Needed: 1,200 a year of the part that carries a spring plunger on a suction cup's holder. The holder is a 60 mm square sleeve, 4 mm thick, that slides on a 50 mm bar with a 4 mm wall, and the plunger's 8 mm pin drops into holes in the bar. The plunger has an M16 x 1.5 thread 14 mm long under its hexagon, and its pin projects 8 mm beyond the thread. The sleeve has a 17 mm clearance hole, and its inner face lies 1 mm from the bar. If half the cups fail, a 500 kg pane puts 1.6 kN on one pin, along the bar.

The boss has to hold the plunger at the right height as well as give it a thread. With 10 mm of boss and the sleeve's 4 mm, the 14 mm thread ends flush with the sleeve's inside and can't rub on the bar. The pin's 8 mm then crosses the 1 mm gap and the bar's 4 mm wall, with 3 mm to spare. A boss 4 mm higher would take that reserve away, and the pin would no longer pass the wall.

Ten millimetres, less a 0.8 mm chamfer at each end, also gives more than five turns of thread. The outside is 25 mm: a 4.5 mm wall round the thread, and between the chamfers 2.9 mm of seat round the sleeve's hole.

The load is small, so S235 does, and it welds easily to the sleeve. The ring is cut from 25 mm bar, faced, drilled and tapped.

CAD program (CadQuery, mm):

```python
"""Index boss."""

import cadquery as cq

LOCK_THREAD = 16
INDEX_BOSS = (25, 10)

outside, length = INDEX_BOSS
edge = 0.8

result = (
    cq.Workplane("XY")
    .circle(outside / 2)
    .circle(LOCK_THREAD / 2)
    .extrude(length)
    .edges("%CIRCLE")
    .chamfer(edge)
)
```
